- Retains the rotating and swinging parts on a crawler's stub shafts, at three kinds of place.
- Drive shaft: 20 mm, ending 0.5 mm below the face of a 50 mm wheel hub, which must be clamped.
- Idler axle and arm pivot: 25 mm pins, ending 0.25 mm beyond a bush flange of 35 mm, which must stay free to turn.
- Every shaft end has an M8 thread, 18 mm deep.
- Axial load up to about 200 N; sea water.
- 120 a year.

One washer can serve all three places, because the shaft ends already decide whether it clamps or leaves play.

A diameter of 34 mm overlaps the 25 mm pins by 4.5 mm all round. That holds the bush flange over nearly its whole width without standing out beyond it. On the drive shaft the same washer bears on the hub over a ring 6.5 mm wide.

With 4.76 mm of thickness the overhang stays stiff under 200 N, and an M8 × 20 screw still has about 15 mm of thread.

It is laser cut from 5052 sheet with a 9 mm hole, tumbled and hard anodised. The coating separates it from the shaft's metal; where a screw head scratches it the aluminium can corrode, so it is looked at whenever a wheel comes off.

The part in CadQuery (millimetres):

```python
"""End washer."""

import cadquery as cq

END_WASHER_D, END_WASHER_T = 34, 4.76
CLEAR = {3: 3.4, 4: 4.5, 5: 5.5, 6: 6.6, 8: 9, 10: 11, 16: 16.5}

result = (
    cq.Workplane("XY")
    .circle(END_WASHER_D / 2)
    .circle(CLEAR[8] / 2)
    .extrude(END_WASHER_T)
)
```
